The vertical slide of a magnet scanner is a linear module that moves up and down. This part covers its back and carries the measuring head at a choice of heights. Heights are from the module's middle.

- Module: 94 mm wide, from -255 to 255. Its drive stands above that, and from 275 up it juts as much as 13 mm past the module's back, on the plate's side. M4 threads at x ±12.5, heights ±25.5, ±43, ±101 and ±176; seats for 5 mm dowels at x 0, heights ±140.
- Head: flat back, 90 mm wide. On the +x side a cheek reaches 3 mm past that back and laps the plate's edge, 0.5 mm clear of it, from 138 mm below the upper row of screws to 15 mm above. Two rows of M5 screws at x ±30, 60 mm apart, and two 4 mm dowels 10 mm above the upper row, standing out 5.5 mm.
- Five head positions, 60 mm apart, the lowest with its upper row at -150. Changing over must need no realignment.
- A cable-chain bracket with M4 screws at x ±11, height 256.
- Cable clips along both edges.
- The head weighs up to 3 kg. We build 25 slides a year.

The head must sit flat wherever it is bolted, and the module's own screws lie under it. So I sink their heads: counterbores 4.4 mm deep put a 4 mm head 0.4 mm below the face. In a 10 mm plate that leaves 5.6 mm to clamp.

Each head position has its own pair of dowel seats, 7 mm deep. One is a round hole and the other a slot 1.5 mm longer than wide, so small errors in spacing don't jam the pins. The M5 rows are shared by neighbouring positions, as both repeat every 60 mm. There is a seventh row at height 150, which these five positions don't use.

The plate is milled from 6061, 90 mm wide like the head. It ends flush with the module's foot and runs up to 268 for the chain bracket. M3 threads in the edges take the clips.

The model, in CadQuery:

```python
"""Z plate."""

import cadquery as cq

PITCH = {1.6: 0.35, 2.5: 0.45, 3: 0.5, 4: 0.7, 5: 0.8, 6: 1, 10: 1.5}
CORE = {1.6: 1.25, 2.5: 2.05, 3: 2.5, 4: 3.3, 5: 4.2, 6: 5, 10: 8.5}
CLEAR = {1.6: 1.8, 2.5: 2.9, 3: 3.4, 4: 4.5, 5: 5.5, 6: 6.6}
COUNTERBORE = {2.5: 5, 3: 6, 4: 8, 5: 10, 6: 11}
PRESS, SLIP = 0.01, 0.02  # reamed under and over the size of an m6 dowel
DOWEL_SLOT = 1.5  # the second seat of a pair of dowels is a slot so much longer than wide
MOD_L = 490
MOUNT_ROWS, MOUNT_Y = (25.5, 43, 101, 176), 12.5
END_T = 10
Z_PLATE_W, Z_PLATE_T, Z_PLATE_TOP = 90, 10, 268
Z_PLATE_BORE = 4.4  # the screws' heads lie under the face that the head seats on
HEAD_PITCH, HEAD_HOLES_X, HEAD_ROW, HEAD_POSITIONS, HEAD_DOWEL_UP = 60, 30, -150, 5, 10
ANGLE_SCREWS = [(x, 256) for x in (-11, 11)]
RIGHT_CLIPS = [(-Z_PLATE_T / 2, z) for z in (150, -10, -90)]  # those beside a raised head are unscrewed
LEFT_CLIPS = [(z, -Z_PLATE_T / 2) for z in (175, -100)]
RIGHT = cq.Workplane("YZ", origin=(Z_PLATE_W / 2, 0, 0))
LEFT = cq.Workplane("ZY", origin=(-Z_PLATE_W / 2, 0, 0))
REAR = cq.Workplane("XZ")  # its normal points into the plate
FRONT = cq.Workplane("XZ", origin=(0, -Z_PLATE_T, 0))


def tapped(body, face, points, d, depth):
    """Blind threads; the core hole goes three pitches deeper."""
    body = body.copyWorkplane(face).pushPoints(points).hole(d, depth)
    return body.copyWorkplane(face).pushPoints(points).hole(CORE[d], depth + 3 * PITCH[d])


Z_SCREWS = [(j * MOUNT_Y, i * row) for row in MOUNT_ROWS for i in (-1, 1) for j in (-1, 1)]
Z_DOWELS = [(0, s * 140) for s in (-1, 1)]
HEAD_ROWS = [HEAD_ROW + k * HEAD_PITCH for k in range(HEAD_POSITIONS)]
HEAD_HOLES = [
    (s * HEAD_HOLES_X, z)
    for s in (-1, 1)
    for z in (HEAD_ROW - HEAD_PITCH, *HEAD_ROWS, HEAD_ROWS[-1] + HEAD_PITCH)
]
DOWEL_DEPTH = 7  # of the seats of 4 x 12 dowels

plate = (
    cq.Workplane(origin=(0, -Z_PLATE_T, -MOD_L / 2 - END_T))
    .box(Z_PLATE_W, Z_PLATE_T, Z_PLATE_TOP + MOD_L / 2 + END_T, centered=(True, False, False))
    .copyWorkplane(FRONT)
    .pushPoints(Z_SCREWS)
    .cboreHole(CLEAR[4], COUNTERBORE[4], Z_PLATE_BORE)
    .copyWorkplane(REAR)
    .pushPoints(Z_DOWELS)
    .circle((5 - PRESS) / 2)
    .cutBlind(6.5)
    .copyWorkplane(FRONT)
    .pushPoints(HEAD_HOLES)
    .hole(5)
)

# A hole, and a slot that points at it, slide onto a pair of dowels
plate = (
    plate.copyWorkplane(FRONT)
    .pushPoints([(-HEAD_HOLES_X, z + HEAD_DOWEL_UP) for z in HEAD_ROWS])
    .hole(4 + SLIP, DOWEL_DEPTH)
    .copyWorkplane(FRONT)
    .pushPoints([(HEAD_HOLES_X, z + HEAD_DOWEL_UP) for z in HEAD_ROWS])
    .slot2D(DOWEL_SLOT + 4 + SLIP, 4 + SLIP)
    .cutBlind(-DOWEL_DEPTH)
)

plate = plate.copyWorkplane(FRONT).pushPoints(ANGLE_SCREWS).hole(4)
plate = tapped(plate, RIGHT, RIGHT_CLIPS, 3, 7)
plate = tapped(plate, LEFT, LEFT_CLIPS, 3, 7)

result = plate
```
